- Job: hold a 20 g inertial sensor above a robot's equipment shelf, level with the top of the computer beside it or just above. That computer is 65 mm tall.
- Datum: top of the shelf, a 2 mm sheet with a 4.5 mm hole. An M4 x 10 screw comes up through it.
- The sensor's base plate is 2 mm thick with one central hole, and takes an M4 x 10 screw from above.
- The sensor measures motion, so the support must not ring at the frequencies of driving and motors, up to about 100 Hz. It should not be magnetic.
- Outdoors, in rain.
- 250 a year.

Height and stiffness are the whole task. I make the post 66 mm long, which puts the sensor's base 1 mm above the computer.

A plain 14 mm round bar of 6061-T6 is not magnetic and very stiff for 20 g. Its bending stiffness is 3 x 69,000 x 1,886 / 66³ = 1,360 N/mm. With the sensor and a quarter of its own mass that rings near 1,100 Hz, far above the 100 Hz asked. The thin shelf below is far softer: its open sheet rings at some 20 Hz, well inside the range to be kept clear, and a sensor there would miss that need. So the post stands over the 40 mm frame tie that carries the shelf's front edge. I ask the shelf's designer to move its 4.5 mm hole 80 mm forward and 20 mm inward, and the frame's designer to add an M4 slot nut in the tie under it. The tie crosses the 400 mm between the robot's top rails. With its 90,000 mm⁴, or 6,200 N m² in aluminium, and some 4 kg of deck, shelf and tie to carry, it rings near 1.57 x √(6,200 / (4 x 0.4³)) = 240 Hz, which leaves room for some give in the deck under it. The sensor's signal is still to be tested in driving.

The tie covers the hole from below, so an M4 x 20 set screw takes the place of the screw there. It is set 8 mm deep in the post with threadlocker, passes the 2 mm shelf and reaches 10 mm into the tie's slot, which is 12 mm deep. The post is turned down into the nut by hand, with threadlocker there too, and the sensor is then set to its heading and screwed on. Its lead grows by some 80 mm, and sensor and post come off before the shelf is lifted.

The bar is sawn, faced and tapped M4 at both ends, with 0.5 mm chamfers. Each thread is 10 mm deep. The sensor's 10 mm screw, through its 2 mm plate, uses 8 mm of the upper one, and the set screw 8 mm of the lower, so neither bottoms. The 14 mm ends also give both plates a broad seat, which a thin threaded rod would not. Anodising is enough against rain.

The model, in OpenSCAD:

```openscad
// Sensor post.

$fn = 96;
eps = 0.01;

IMU_POST_D = 14;
IMU_POST_L = 66;
IMU_THREAD = 10;
THREADS = [[3, 0.5], [4, 0.7], [5, 0.8], [6, 1], [8, 1.25]];  // metric coarse pitches
CHAMFER = 0.5;

// Core drill, and the depth that it is drilled to, for a blind metric thread.
function tap_core(size) = round((size - lookup(size, THREADS)) * 10) / 10;
function tap_drilled(size, depth) = depth + 4 * lookup(size, THREADS);

// Blind thread, going in along -z from the origin.
module tapped(size, depth) {
    drilled = tap_drilled(size, depth);
    translate([0, 0, -depth])
        cylinder(d = size, h = depth + eps);
    translate([0, 0, -drilled])
        cylinder(d = tap_core(size), h = drilled + eps);
}

// Upright cylinder with both ends chamfered.
module chamfered_cylinder(r, h, c) {
    rotate_extrude()
        polygon([
            [0, 0], [r - c, 0], [r, c],
            [r, h - c], [r - c, h], [0, h]
        ]);
}

module post() {
    difference() {
        chamfered_cylinder(IMU_POST_D / 2, IMU_POST_L, CHAMFER);
        rotate([180, 0, 0])
            tapped(4, IMU_THREAD);
        translate([0, 0, IMU_POST_L])
            tapped(4, IMU_THREAD);
    }
}

post();
```
